This is the right half of a pistol-shaped pipette controller's housing. Datum: x rearward from the nose axis, y from the seam with the left half, z up from the bench; the grip's foot is at z = 22.5. Positions are (x, z).

- Nose mount: 16.6 mm neck and 25 × 3.2 mm cross tongue, through the belly at z = 139
- Battery: 18.8 × 53 mm, along x from (17, 154)
- Lid: on a deck at z = 161, which curves down from about x = 70 to (118, 122.7); snap legs at x = 10, 44 and 76.5 catch 8.6 mm below the deck
- Triggers: 15 mm, along x at z = 110.5 and 90
- Valve block: 2.5 mm pegs, 4.5 mm out from the seam plus a 1.35 mm lead-in, at (85.2, 119.3) and (101.5, 82.2)
- Switches: 2 mm holes at (74.05 and 80.55, 129.65) and (82.85 and 89.35, 70.85)
- Motor: 20.1 × 15.1 × 25 mm, raked 15 degrees, from (112.2, 45.7)
- Pump: at the motor's lower end and raked with it; an eccentric on the shaft, and 18 mm square plates that reach 20.9 mm forward of the shaft
- Control board: 38 × 26 × 1.6 mm, falling rearward at 47 degrees, the middle of its top face at (97.1, 137.5)
- USB socket: in the foot at x = 109.5

A 70 N push on either trigger ends in the pegs. The fitter lays all but the battery and lid into this half. 20,000 a year; wiped with ethanol.

The inner parts are laid in from the seam, so the shell is one ABS moulding pulled along y. The openings for triggers, neck and socket are split on the seam, and none needs a slide. The wall is 2 mm. Ribs are 1.3 mm at the tip with 0.6 degrees of draft, which brings the deep ones to about 1.55 mm at the root. That is 78% of the wall, and even 1.3 mm is 65%, where about 60% is the usual limit for ABS, so sink marks are likely opposite all the ribs, and most of all the deep ones. Thin every rib to 0.95 mm at the tip, which gives the deep ones 1.2 mm at the root, before the mould is cut.

The worst push is on the lower trigger: 70 × 29.3 / 37.1 = 55 N at the lower peg, shared by both halves. This half takes 28 N on about 2.5 × 3 mm, under 4 MPa. The peg sits in a 2.6 mm socket in a 4.8 mm post. The post also bends, and that governs: 28 N × 10 mm on its root, 5.9 mm thick with a 2.3 mm bore, gives 14 MPa, against about 40 MPa at yield for ABS.

A lip 1.2 mm high and 0.94 mm thick enters the other half and lines up the seam. Four 2.2 mm screws are driven from this side through 4.6 mm wells. Their heads seat 2 mm from the seam, which leaves 7.5 mm of a 9.5 mm screw for the left half.

Four 1.85 mm pegs hold the switches while the fitter works.

The model, in CadQuery:

```python
"""Right shell. The far shell: it has the lip, the screws' wells, the switches' pegs and the nail notch."""

import math
import cadquery as cq

DRAFT = 0.6
SLOPE = math.tan(math.radians(DRAFT))
WALL = 2
LIP, RIB = 1.2, 1.3
RAKE = 15
BASE_Z, BASE_R = 22.5, 3
BELLY_Z = 139
HOUSING = [(0, BELLY_Z, 0, 172, 19, 4, 6, 2.05),
           (14, BELLY_Z, 14, 172, 19, 4.5, 6, 2.05),
           (28, 138.5, 31, 171.5, 18.9, 5, 5.5, 2.1),
           (39, 137, 49, 171, 18.6, 6, 5, 2.3),
           (47, 134.5, 68, 170, 18.3, 7, 5, 2.7),
           (52, 131.5, 85, 165, 18, 9, 4.5, 3.2),
           (56, 127.5, 100, 154.5, 17.7, 11, 4.2, 3.8),
           (59, 123.5, 112, 142, 17.3, 14, 4, 4.6),
           (61, 120.5, 120, 130, 17, 17, 3.8, 5.5),
           (62.5, 118, 118.5, 123, 16.7, 19, 3.6, 5.2),
           (63.5, 115.5, 112.5, 119, 16.3, 20, 3.5, 4),
           (64.5, 112, 109, 113.5, 15.8, 21, 3.4, 2.9),
           (66, 106, 109, 106, 15.4, 22, 3.3, 2.5),
           (68.2, 97, 112.2, 97, 15.2, 23, 3.2, 2.4),
           (72, 83, 116.8, 83, 15.1, 24, 3, 2.4),
           (76, 68.5, 120.9, 68.5, 15.1, 24, 2.9, 2.4),
           (80.4, 52.5, 125.2, 52.5, 15, 24, 2.8, 2.4),
           (84.8, 36.5, 129.3, 36.5, 14.8, 24, 2.7, 2.4),
           (89.4, 20, 133.5, 20, 14.5, 24, 2.6, 2.4)]
GRIP = [(row[1], *row) for row in HOUSING[:-8:-1]]  # the grip's level sections, by height
RIDGES, RIDGE_Z, RIDGE_PITCH, RIDGE_H = 6, 77.5, 9, 0.6
DECK = [(-20, 161, 4.6, 9.3), (0, 161, 4.6, 9.3), (22, 161, 4.6, 9.3), (44, 161, 4.6, 9.4), (64, 161.2, 4.4, 9.8), (74, 160.3, 4.2, 10.4),
        (82, 157.2, 3.7, 11), (91, 151.2, 2.9, 11.8), (98.5, 145, 2.1, 12.5), (106, 137.7, 1.7, 13), (112.5, 130.2, 1.6, 13),
        (118, 122.7, 1.6, 13), (122, 116.5, 1.6, 13)]
HATCH_HALF, HATCH_END = 12, 115  # the opening under the cover
LEGS, LEG_L = (10, 44, 76.5), 8.6  # snap legs: x, depth of the catch
NOTCH_X, NOTCH_L, NOTCH_H = -2, 9, 0.9  # for a nail, under the cover's far edge
SCREWS = [(-6, 153), (63, 134.5), (106.5, 119.5), (123.5, 31)]  # x, z, driven from the far side
SCREW_D = 2.2
SCREW_SEAT = 2
WELL_D = 4.6
SOCKET_X = 109.5
VENT_PITCH = 21
VENT_D = 4
NECK_D, TONGUE_W, TONGUE_L = 16.6, 3.2, 25  # the mount's neck, and the tongue that keeps it from turning
MOUNT_TOP = 142.7
TRIGGER_X, TRIGGER_Z, STAGGER, TRIGGER_PITCH = 52, 110.5, 5, 20.5
TRIGGERS = [(TRIGGER_X, TRIGGER_Z), (TRIGGER_X + STAGGER, TRIGGER_Z - TRIGGER_PITCH)]
TRIGGER_D = 15
TRIGGER_L = 19.5
STROKE = 10  # until the upper trigger is nearly flush with the grip
EAR_T = 2
SEAT = TRIGGER_L + EAR_T + STROKE
VALVE_PEGS, WEB_T = [(33.2, 8.8), (49.5, -28.3)], 3  # from the upper trigger's face
SWITCH_DROP = 19.15
SWITCH_PEGS = 6.5
SWITCHES = [(TRIGGER_X + 25.3, TRIGGER_Z + SWITCH_DROP),
            (TRIGGER_X + STAGGER + 29.1, TRIGGER_Z - TRIGGER_PITCH - SWITCH_DROP)]
PUMP = cq.Location((112.2, 0, 45.7), (0, -RAKE, 0))
MOTOR_L = 25
CRANK_Z = -5.5
ROD_L = 13
PLATE_W = 18
CHAMBER_T, SHEET_T, SHEET_SQUEEZE, HEAD_T = 4.4, 0.6, 0.12, 3
HEAD_Z = CHAMBER_T + SHEET_T - SHEET_SQUEEZE
PAD_T = 4
PAD_X = -3
PAD_Z = 3.7
PANEL = cq.Location((104, 0, 139.8), (0, 47, 0))
KEY_Z = -1.65
BOARD_FROM = -22
BOARD_TO = 16
BOARD_W = 26
BOARD_T = 1.6
BOARD_TOP = KEY_Z - 5
CELL_X, CELL_Z, CELL_D, CELL_L = 17, 154, 18.8, 53
NEAR = cq.Workplane(origin=(0, -25, 0)).box(400, 50, 400).val()  # all on the near side of the seam


def look_up(table, x):
    """The row at x in a table, between its neighbours."""
    a, b = next((pair for pair in zip(table, table[1:]) if x <= pair[1][0]), table[-2:])
    return [p + (q - p) * (x - a[0]) / (b[0] - a[0]) for p, q in zip(a[1:], b[1:])]


def curve(poles):
    """The cubic B-spline with these poles and even knots, drawn through its points at the knots."""
    p = poles
    points = [p[0], (p[1] * 3 + p[2] * 7 + p[3] * 2) * (1 / 12),
              *[(a + b * 4 + c) * (1 / 6) for a, b, c in zip(p[2:-4], p[3:-3], p[4:-2])],
              (p[-4] * 2 + p[-3] * 7 + p[-2] * 3) * (1 / 12), p[-1]]
    return cq.Edge.makeSpline(points, tangents=[(p[1] - p[0]) * 3, (p[-1] - p[-2]) * 3],
                              parameters=[float(k) for k in range(len(points))], scale=False)


def flank(length, half, crest, full_a, full_b, past=0.0, lean=0.0):
    """Poles of half an oval: fullness 2 is an ellipse, 6 nearly square."""
    def quarter(depth, full):
        rise = [(depth * (1 - math.cos(t) ** (2 / full)), half * math.sin(t) ** (2 / full)) for t in map(math.radians, (8, 25, 45, 65, 82))]
        return [(u + lean * v * (1 - u / depth), v) for u, v in [(0, -past), (0, 0.4 * rise[0][1]), *rise]]
    return [*quarter(crest, full_a), (crest, half), *[(length - u, v) for u, v in quarter(length - crest, full_b)[::-1]]]


def section(ax, az, bx, bz, *shape):
    """A section of the far half of the housing. It runs on past the seam, with draft."""
    start, way = cq.Vector(ax, 0, az), cq.Vector(bx - ax, 0, bz - az)
    poles = [start + way.normalized() * u + cq.Vector(0, v, 0) for u, v in flank(way.Length, *shape, past=2, lean=2 * SLOPE)]
    return cq.Wire.assembleEdges([curve(poles), cq.Edge.makeLine(poles[-1], poles[0])])


def sunk(table, depth):
    """The spline through a table's x, z, moved down square to itself."""
    line = cq.Edge.makeSpline([cq.Vector(row[0], 0, row[1]) for row in table])
    return cq.Edge.makeSpline([line.positionAt(k / 30) - line.tangentAt(k / 30).cross(cq.Vector(0, 1, 0)) * depth for k in range(31)])


def above(table, depth=0, lean=(0, 0)):
    """All that lies above that spline. With a lean it rises or, if negative, falls toward +y, as draft."""
    line, way = sunk(table, depth), cq.Vector(lean[0], 1, lean[1])
    a, b = line.positionAt(0), line.positionAt(1)
    corners = [b, cq.Vector(160, 0, b.z), cq.Vector(160, 0, 190), cq.Vector(a.x, 0, 190), a]
    face = cq.Face.makeFromWires(cq.Wire.assembleEdges([line, *[cq.Edge.makeLine(p, q) for p, q in zip(corners, corners[1:])]]))
    return cq.Solid.extrudeLinear(face.translate(cq.Vector(0, HATCH_HALF + 1, 0) - way * 45), way * 65)


def over_deck(depth=0):
    return above(DECK, depth, (-SLOPE / 2, -SLOPE))


def on_deck(x):
    """A place on the deck: x along it, z square to it."""
    line = sunk(DECK, 0)
    t = min((k / 400 for k in range(401)), key=lambda t: abs(line.positionAt(t).x - x))
    along = line.tangentAt(t)
    return cq.Location(cq.Plane(line.positionAt(t), along, along.cross(cq.Vector(0, 1, 0))))


def rib(x0, x1, z0, z1, tip, slope=SLOPE):
    """That rectangle at y = tip, widening toward the far wall."""
    grow = slope * (22 - tip)
    return cq.Solid.makeWedge(x1 - x0, 22 - tip, z1 - z0, -grow, -grow, x1 - x0 + grow, z1 - z0 + grow).translate(cq.Vector(x0, tip, z0))


def post(x, z, d, tip, end=22, slope=SLOPE):
    """A round post of diameter d at y = tip, widening toward y = end."""
    return cq.Solid.makeCone(d / 2, d / 2 + slope * (end - tip), end - tip, cq.Vector(x, tip, z), cq.Vector(0, 1, 0))


def form(inset, past):
    """The far half of the housing, that much inside its skin, from y = -past on."""
    padded = [[2 * a - b for a, b in zip(*HOUSING[:2])], *HOUSING, [2 * a - b for a, b in zip(*HOUSING[:-3:-1])]]
    rows = [HOUSING[0]]
    for k, row in enumerate(HOUSING[1:]):
        rows += [[(9 * (b + c) - a - d) / 16 for a, b, c, d in zip(*padded[k:k + 4])], row]
    sections = []
    for k, (ax, az, bx, bz, half, crest, *full) in enumerate(rows):
        before, after = rows[max(k - 1, 0)], rows[min(k + 1, len(rows) - 1)]
        a, b = (cq.Vector(after[i] - before[i], (after[i + 1] - before[i + 1]) * bool(k), 0).normalized() * inset for i in (0, 2))
        sections.append(section(ax - a.y, az + a.x, bx + b.y, bz - b.x, half - inset, crest - inset, *full))
    profile = cq.Face.makeFromWires(sections[0]).cut(NEAR).Faces()[0]
    nose = cq.Solid.revolve(profile, 130, cq.Vector(0, 0, 0), cq.Vector(0, 0, 1))
    floor = BASE_Z + inset
    block = (cq.Workplane("YZ", origin=(-40, 0, 0))
             .polyline([(-past, floor - SLOPE * past), (30, floor + SLOPE * 30), (30, 190), (-past, 190)]).close()
             .extrude(200))
    return (cq.Workplane(obj=cq.Solid.makeLoft(sections))
            .union(nose)
            .intersect(block)
            .faces("<Z").edges("not %LINE").fillet(BASE_R - inset)
            .cut(over_deck(inset)))


def ridge(z):
    """One step of the grip's back: it stands out at z and fades downward and toward the sides."""
    def level(z, proud):
        ax, _, bx, _, half, crest, before, behind = look_up(GRIP, z)
        return section(ax + 1, z, bx + proud, z, half - 0.12, crest - 1, before, behind + 0.3 * max(proud, 0))
    return cq.Solid.makeLoft([level(z + 0.9, -0.5), level(z, RIDGE_H), level(z - RIDGE_PITCH + 1.2, -0.35)], True)


def skin():
    ridges = [ridge(RIDGE_Z - k * RIDGE_PITCH).cut(NEAR) for k in range(RIDGES)]
    return form(0, 0).union(cq.Workplane().newObject(ridges))


def openings():
    """All that is cut through the seam of both shells."""
    triggers = [cq.Solid.makeCylinder(TRIGGER_D / 2 + 0.25, TRIGGER_L - 4).moved(cq.Location((x + 6, 0, z), (0, 90, 0))) for x, z in TRIGGERS]
    mount = cq.Workplane(origin=(0, 0, BELLY_Z + 1))
    neck = mount.cylinder(4, NECK_D / 2 + 0.1).union(
        cq.Workplane(origin=(0, 0, BELLY_Z + 1)).box(TONGUE_W + 0.2, TONGUE_L + 0.4, 4))
    socket = cq.Workplane(origin=(SOCKET_X, 0, BASE_Z + 0.6)).box(2.9, 7.9, 3.2)
    vents = cq.Workplane(origin=(SOCKET_X, 0, BASE_Z + 0.6)).rarray(VENT_PITCH, 1, 2, 1).cylinder(3.2, VENT_D / 2)
    beyond = cq.Workplane().box(100, 60, 200, centered=(False, True, True)).val().moved(on_deck(HATCH_END))
    hatch = (cq.Workplane(origin=(70, 0, 120))
             .slot2D(140 + 2 * HATCH_HALF, 2 * HATCH_HALF).extrude(50)
             .cut(cq.Workplane(obj=beyond))
             .intersect(cq.Workplane(obj=over_deck(WALL + 0.3))))
    return [*triggers, *neck.vals(), *socket.vals(), *vents.vals(), *hatch.vals()]


def switch_pegs():
    return [(x + side * SWITCH_PEGS / 2, z) for x, z in SWITCHES for side in (-1, 1)]


def upright_rib(x, z0, z1, tip):
    return rib(x, x + RIB, z0, z1, tip)


def level_rib(x0, x1, z, tip):
    return rib(x0, x1, z, z + RIB, tip)


def room():
    """The space in a shell, between the ribs and posts that both shells have."""
    posts = [post(TRIGGER_X + x, TRIGGER_Z + z, 4.8, WEB_T / 2 + 0.05, slope=0.05) for x, z in VALVE_PEGS] + [post(x, z, 2.8, 2.9) for x, z in switch_pegs()]
    ear_guides = [rib(x + TRIGGER_L - 0.3 - RIB, x + SEAT + 1, z - 2.3 - RIB, z + 2.3 + RIB, 7.9)
                  .cut(rib(x + TRIGGER_L - 0.3, x + SEAT + 3, z - 2.3, z + 2.3, 7, -SLOPE))
                  for x, z in TRIGGERS]
    nose_gussets = [upright_rib(11, BELLY_Z + 1, BELLY_Z + 3.6, 0.2),  # the others reach over the nose mount and wedge it down on the belly
                    *[upright_rib(x, BELLY_Z + 1, BELLY_Z + 8, 9.2).fuse(upright_rib(x, MOUNT_TOP + 0.05, BELLY_Z + 8, 5)) for x in (-5.5 - RIB, 5.5)]]
    cell_ends = [upright_rib(x, CELL_Z - 7, CELL_Z, 5) for x in (CELL_X - 0.4 - RIB, CELL_X + CELL_L + 0.4)]
    battery = cq.Solid.makeCylinder(CELL_D / 2, CELL_L, cq.Vector(CELL_X, 0, CELL_Z), cq.Vector(1, 0, 0))
    cradles = [upright_rib(x, CELL_Z - 7.9, CELL_Z - 0.5, 7).cut(battery) for x in (CELL_X + 9, CELL_X + CELL_L - 12)]
    socket_clamp = (rib(SOCKET_X - 2.7 - RIB, SOCKET_X + 2.7 + RIB, BASE_Z, BASE_Z + 3.3 + RIB, 4.3)
                    .cut(rib(SOCKET_X - 2.7, SOCKET_X + 2.7, BASE_Z - 1, BASE_Z + 3.3, 4, -SLOPE)))
    catches = []
    for x in LEGS:
        at = cq.Location((0, 0, -LEG_L)) * on_deck(x)
        z = at.toTuple()[0][2]
        catches += [level_rib(-2, 2, 0, HATCH_HALF).moved(at), upright_rib(x - RIB / 2, z + 0.6, z + LEG_L - 1, HATCH_HALF + 0.02)]
    edge, under, over = BOARD_W / 2 - 1.5, BOARD_TOP - BOARD_T - RIB, BOARD_TOP + 0.25
    board_slot = [level_rib(BOARD_FROM - 1, BOARD_TO, under, edge), level_rib(BOARD_FROM - 1, BOARD_FROM + 8, over, edge),
                  level_rib(BOARD_TO - 5, BOARD_TO - 2, over, edge), upright_rib(BOARD_FROM - 0.2 - RIB, under + 0.2, over + RIB - 0.2, edge + 0.2),
                  rib(BOARD_TO + 0.2, BOARD_TO + 5, BOARD_TOP - RIB, BOARD_TOP, edge - 2.5),
                  *[upright_rib(x, under + 0.2, over + RIB - 0.2, BOARD_W / 2 + 0.2) for x in (BOARD_FROM + 6, BOARD_TO - 4.5)]]
    pump_nest = [level_rib(-18, -10, CRANK_Z - PLATE_W / 2 - 0.2 - RIB, 5), level_rib(-3, 4, MOTOR_L + 0.2, 4.5),
                 upright_rib(-ROD_L - HEAD_Z - HEAD_T - 0.2 - RIB, CRANK_Z - 3, CRANK_Z + 3, 6), upright_rib(9.4, 0, 8, 7.3), upright_rib(-7.2 - RIB, 14, 21, 7.3),
                 *[upright_rib(PAD_X + dx - RIB / 2, PAD_Z - 4, PAD_Z + 4, PLATE_W / 2 + 0.68 * PAD_T) for dx in (-2, 2)],
                 level_rib(-2.5, 2.5, CRANK_Z - 3.8 - RIB, 1.5)]  # the last keeps the eccentric on its shaft
    ribs = [*posts, *ear_guides, *nose_gussets, *cell_ends, *cradles, socket_clamp, *catches,
            *[r.moved(PANEL) for r in board_slot], *[r.moved(PUMP) for r in pump_nest]]
    return form(WALL, LIP + 0.4).cut(cq.Workplane().newObject(ribs))


def valve_sockets():
    return [post(TRIGGER_X + x, TRIGGER_Z + z, 2.6, 0, depth, -SLOPE) for (x, z), depth in zip(VALVE_PEGS, (14, 12.5))]


space = room().cut(cq.Workplane().newObject([post(x, z, WELL_D + 2.4, 0) for x, z in SCREWS]))
wells = [post(x, z, WELL_D, SCREW_SEAT) for x, z in SCREWS]
screw_holes = [post(x, z, SCREW_D + 0.2, -2, SCREW_SEAT + 1) for x, z in SCREWS]
# the lip stops short of the vents, which it would undercut
lip_gaps = cq.Workplane(origin=(SOCKET_X, -1, BASE_Z + 0.6)).rarray(VENT_PITCH, 1, 2, 1).box(VENT_D + 0.1, 2, 3.2)
pegs = [post(x, z, 1.85, -2, 3) for x, z in switch_pegs()]
notch = rib(NOTCH_X, NOTCH_X + NOTCH_L, DECK[0][1] - NOTCH_H, DECK[0][1] + 2, HATCH_HALF + 1)

result = (skin()
          .union(form(WALL / 2 + 0.06, LIP))
          .cut(space)
          .cut(cq.Workplane().newObject(openings() + valve_sockets() + wells))
          .cut(cq.Workplane().newObject(screw_holes))
          .cut(lip_gaps)
          .union(cq.Workplane().newObject(pegs))
          .cut(cq.Workplane(obj=notch)))
```
